The belly of a small quadcopter holds its battery and closes the frame from below. Heights are from the floor, x aft from the craft's centre.

- Frame plate: 2 mm thick, underside at 18 mm, middle a 30.5 mm square turned 45°, arms 7.5 mm wide toward (±32.5, ±38.5), tail shelf 13 mm wide to x 41.2. Screw heads hang 1.3 mm below it at (±18, 0) and (0, ±18).
- Upper shell: 22 mm wide, meets this part at 20 mm and must be located sideways. Its nose plane passes x -43.6 there and a soft camera holder rests on that edge.
- A 2.5 x 0.9 mm cable tie goes round each arm 39.7 mm from the centre. Motor guards begin at 45.5 mm.
- Battery: 18 x 13 mm, 63 to 66 mm long, top and bottom edges of its ends rounded 2.5 mm and its long edges 1 mm, 30 g, loaded from behind by hand without tools. Foam 6 mm thick pads its front end and a soft pad presses it down with up to 3 N.
- With the battery out, a USB plug comes up through the floor near (-2.6, 1.1).
- Stored at up to 60 °C. 150 a year.

PETG stands the heat, and printing suits 150 a year with this many ribs and hollows. It prints on its floor, so the plate's pocket lies on top and the latch bends along its layers. The keels start 11 mm above the bed and run out nearly level, so they need support.

The battery has 68.5 mm between bulkhead and latch; less 6 mm of foam, even the shortest pack is pressed. The latch is a floor tongue 1.8 mm thick and 27 mm long to its hook. Dropping the hook 3.4 mm strains the root 1.3%. Two rails carry the pack, and ribs with sloping ledges guide it and let it rise only 0.6 mm. The same ribs end in tabs that locate the upper shell.

A 29 x 14.6 mm slot in the floor serves the thumb and the USB plug. Notches in the tail let fingers pinch the pack.

The keels under the arms are hollow with walls of about 1 mm, except for a solid block at each tie, which bears on the arm so that the tie cannot crush the keel.

The part in FreeCAD (millimetres):

```python
"""Lower shell."""

import math
import FreeCAD as App
import Part
from FreeCAD import Vector

MOTOR_X, MOTOR_Y = 32.5, 38.5
ARM = math.hypot(MOTOR_X, MOTOR_Y)
ROTORS = {"front left": (-1, -1, -1, -11), "rear left": (1, -1, 1, 194), "rear right": (1, 1, -1, 171), "front right": (-1, 1, 1, 10)}
PLATE_Z, PLATE_T = 18, 2
DECK = PLATE_Z + PLATE_T
ARM_W, PLATE_FILLET = 7.5, 1.5
LUG_R = 2.5
HALF, WALL, PLAY = 11, 1.0, 0.2
TAIL = 39.5
NOSE_TILT = 35
HOOD_PEAK = (-27.6, 42.8)
CHIN, HEEL, HEEL_RISE = -27.7, 37, 4  # the lower shell's floor, front and rear
TABS_X, TAB_L, TAB_H = (-21, 23), 4, 2  # tabs that locate the upper shell
CHIN_VENTS, CHIN_VENT, CHIN_VENT_Z = (-5, 0, 5), (8, 2.4), 12.6
PACK = (64, 18, 13)
PACK_Z = 2
RAIL_W, RIB_RAMP, RIB_LEDGE, RIB_KNEE = 1.4, 4, 6.8, 14.6  # ribs guide the pack, and their ledges let it rise 0.6 at most
BULKHEAD_X, BULKHEAD_T = -31.6, 1.5
THUMB_SLOT, THUMB_SLOT_X = (29, 14.6), -10.8  # also lets air in, and a USB plug when the pack is out
LATCH_ROOT, LATCH_X, LATCH_TIP = 10, 36.9, 45  # x of its root, of its hook's square face and of its ramp's end
LATCH_T, LATCH_HOOK, LATCH_LAND, LATCH_SLIT = 1.8, 3.4, 0.8, 0.6
FINGER_NOTCH = [(32, 3), (30, 5), (30, 8), (TAIL, 17.5), (TAIL, 3)]  # x, z in each side wall, where the pack is pinched
FAIRING_HALF, FAIRING_END = 5.25, 45.2
SEAM = 0.4
KEEL_ROOT, KEEL_TIP, KEEL_LEAN = (8, 10.8), 14.3, 10  # along the arm and z at the root; z at the tip; lean of the sides
TIE_AT = 39.7
TIE_BOTTOM = 17
TIE_W = 2.5
TIE_T = 0.9
PATTERN = 25.5


def cos(degrees):
    return math.cos(math.radians(degrees))


def tan(degrees):
    return math.tan(math.radians(degrees))


def arm_angle(rotor):
    sx, sy = ROTORS[rotor][:2]
    return math.degrees(math.atan2(sy * MOTOR_Y, sx * MOTOR_X))


def nose_x(z):
    return HOOD_PEAK[0] - (HOOD_PEAK[1] - z) * tan(NOSE_TILT)


def both_sides(half):
    """A closed outline from its right half."""
    return [*half, *[(-a, b) for a, b in reversed(half) if a]]


def section(x, points):
    """A closed wire across the x axis, from its y, z corners."""
    return Part.makePolygon([Vector(x, y, z) for y, z in [*points, points[0]]])


def side_prism(points, half, y=0):
    """A solid from its x, z corners, reaching half to each side of y."""
    outline = Part.makePolygon([Vector(x, y - half, z) for x, z in [*points, points[0]]])
    return Part.Face(outline).extrude(Vector(0, 2 * half, 0))


def slot_prism(length, width, height):
    """A round-ended slot along x, centred on the origin and rising from z = 0."""
    r = width / 2
    a = length / 2 - r
    edges = [
        Part.LineSegment(Vector(-a, -r, 0), Vector(a, -r, 0)),
        Part.Arc(Vector(a, -r, 0), Vector(a + r, 0, 0), Vector(a, r, 0)),
        Part.LineSegment(Vector(a, r, 0), Vector(-a, r, 0)),
        Part.Arc(Vector(-a, r, 0), Vector(-a - r, 0, 0), Vector(-a, -r, 0)),
    ]
    return Part.Face(Part.Wire([e.toShape() for e in edges])).extrude(Vector(0, 0, height))


def on_arms(shape):
    """Copies of a shape that lies along +x, one on each arm."""
    return [shape.rotated(Vector(0, 0, 0), Vector(0, 0, 1), arm_angle(rotor)) for rotor in ROTORS]


def plate_pocket():
    """The plate's body and arms, with play all round."""
    side, width = PATTERN + 2 * LUG_R + 2 * PLAY, ARM_W + 2 * PLAY
    body = Part.makeBox(side, side, PLATE_T, Vector(-side / 2, -side / 2, PLATE_Z))
    body = body.rotated(Vector(0, 0, 0), Vector(0, 0, 1), 45)
    arm = Part.makeBox(ARM, width, PLATE_T, Vector(0, -width / 2, PLATE_Z))
    pocket = body.fuse(on_arms(arm)).removeSplitter()
    # the upright edges where the arms leave the body
    corners = [e for e in pocket.Edges if e.BoundBox.ZLength > PLATE_T / 2
               and math.hypot(e.CenterOfMass.x, e.CenterOfMass.y) < 0.7 * PATTERN]
    return pocket.makeFillet(PLATE_FILLET - PLAY, corners)


def lower_fairing():
    """The keel under one arm, along +x: hollow but for a block round the slot for the tie, which bears on the arm."""
    top = DECK - SEAM
    rise = (KEEL_TIP - KEEL_ROOT[1]) / (FAIRING_END - KEEL_ROOT[0])

    def underside(along):
        return KEEL_ROOT[1] + rise * (along - KEEL_ROOT[0])

    outline = both_sides([(FAIRING_HALF - (top - KEEL_ROOT[1]) * tan(KEEL_LEAN), KEEL_ROOT[1]), (FAIRING_HALF, top)])
    keel = Part.Face(section(KEEL_ROOT[0], outline)).extrude(Vector(FAIRING_END - KEEL_ROOT[0], 0, 0))
    end = FAIRING_END + 5
    keel = keel.cut(side_prism([(0, 0), (end, 0), (end, underside(end)), (0, underside(0))], 2 * FAIRING_HALF))
    block, pocket = TIE_W / 2 + 0.3 + WALL, ARM_W / 2 + PLAY
    for hollow in ((KEEL_ROOT[0], TIE_AT - block), (TIE_AT + block, FAIRING_END - WALL)):
        sections = []
        for along in hollow:
            floor = underside(along) + WALL
            sections.append(section(along, both_sides([(pocket - (PLATE_Z - floor) * tan(KEEL_LEAN), floor), (pocket, PLATE_Z), (pocket, DECK)])))
        keel = keel.cut(Part.makeLoft(sections, True, True))
    length, height = TIE_W + 0.6, TIE_T + 0.3
    tie = Part.makeBox(length, 3 * FAIRING_HALF, height, Vector(TIE_AT - length / 2, -1.5 * FAIRING_HALF, TIE_BOTTOM - height))
    return keel.cut(tie)


def pack_rib():
    """A rib on the bay's right wall, about x = 0: it guides the pack, rises out of the wall from behind, and ends in a tab inside the upper shell."""
    inner, guide = HALF - WALL, PACK[1] / 2 + 2 * PLAY
    back, tab = inner + WALL / 2, inner - PLAY
    outline = [(back, WALL), (back, PLATE_Z), (RIB_LEDGE, PLATE_Z), (RIB_LEDGE, RIB_KNEE + guide - RIB_LEDGE), (guide, RIB_KNEE), (guide, WALL)]
    root = [(back, WALL), (back, PLATE_Z), (inner, PLATE_Z), (inner, WALL)]
    rib = Part.makeLoft([section(-TAB_L / 2, outline), section(TAB_L / 2, outline), section(TAB_L / 2 + RIB_RAMP, root)], True, True)
    outline = [(inner, PLATE_Z), (inner, DECK), (tab, DECK), (tab, DECK + TAB_H - 0.4), (tab - 0.4, DECK + TAB_H), (tab - WALL, DECK + TAB_H), (tab - WALL, PLATE_Z)]
    return rib.fuse(Part.Face(section(-TAB_L / 2, outline)).extrude(Vector(TAB_L, 0, 0)))


prow, inner, slot, rib = nose_x(DECK), HALF - WALL, THUMB_SLOT[1], pack_rib()
lean = math.degrees(math.atan2(CHIN - prow, DECK))
chin = App.Placement(Vector(CHIN, 0, 0), App.Rotation(Vector(0, 1, 0), -90 - lean))  # x up the chin, z out of it
wall_x, ledge, top, hook = CHIN + WALL / cos(lean), prow + 4, PACK_Z + PACK[2], PACK_Z + LATCH_HOOK


def on_chin(z):
    return wall_x - z * tan(lean), z


shell = side_prism([(CHIN, 0), (HEEL, 0), (TAIL, HEEL_RISE), (TAIL, DECK), (prow, DECK)], HALF)
shell = shell.cut(side_prism(FINGER_NOTCH, HALF + 1))
shell = shell.fuse(on_arms(lower_fairing())).removeSplitter()

# the pack's bay, open to the rear; the prow is a ledge for the camera holder
shell = shell.cut(side_prism([on_chin(WALL), (TAIL + 1, WALL), (TAIL + 1, DECK), (ledge, DECK), on_chin((wall_x - ledge) / tan(lean))], inner))

# pocket for the plate
shell = shell.cut(plate_pocket())

ribs = [rib, rib.mirror(Vector(0, 0, 0), Vector(0, 1, 0))]
for x in TABS_X:
    shell = shell.fuse([r.translated(Vector(x, 0, 0)) for r in ribs])

# bulkhead
front = BULKHEAD_X - BULKHEAD_T
shell = shell.fuse(side_prism([on_chin((wall_x - BULKHEAD_X) / tan(lean)), (BULKHEAD_X, top), (front, top), on_chin((wall_x - front) / tan(lean))], inner))

# its gussets, between the vents
gusset = [on_chin((wall_x - front) / tan(lean)), (front, top), on_chin(top)]
shell = shell.fuse([side_prism(gusset, WALL / 2, side * CHIN_VENTS[-1] / 2) for side in (1, -1)])

# a raised bed, of which the slots leave two rails and the latch's root
shell = shell.fuse(side_prism([on_chin(WALL), (HEEL, WALL), (HEEL - 2, PACK_Z), on_chin(PACK_Z)], slot / 2 + RAIL_W)).removeSplitter()
shell = shell.cut(slot_prism(*THUMB_SLOT, PACK_Z).translated(Vector(THUMB_SLOT_X, 0, 0)))
shell = shell.cut(Part.makeBox(TAIL, slot, PACK_Z, Vector(LATCH_ROOT, -slot / 2, 0)))

# the latch: the pack rides over its ramp, and a finger on the ramp lets the pack go
latch = [(LATCH_ROOT, 0), (LATCH_TIP, 0), (LATCH_TIP, LATCH_T), (LATCH_X + LATCH_LAND, hook), (LATCH_X, hook), (LATCH_X, LATCH_T + 0.8),
         (LATCH_X - 0.8, LATCH_T), (LATCH_ROOT + 1, LATCH_T), (LATCH_ROOT, PACK_Z)]
shell = shell.fuse(side_prism(latch, slot / 2 - LATCH_SLIT))

for y in CHIN_VENTS:
    place = chin * App.Placement(Vector(CHIN_VENT_Z / cos(lean), y, -1.5 * WALL), App.Rotation())
    shell = shell.cut(slot_prism(*CHIN_VENT, 1.5 * WALL).transformed(place.toMatrix()))

result = shell.removeSplitter()
Part.show(result)
```
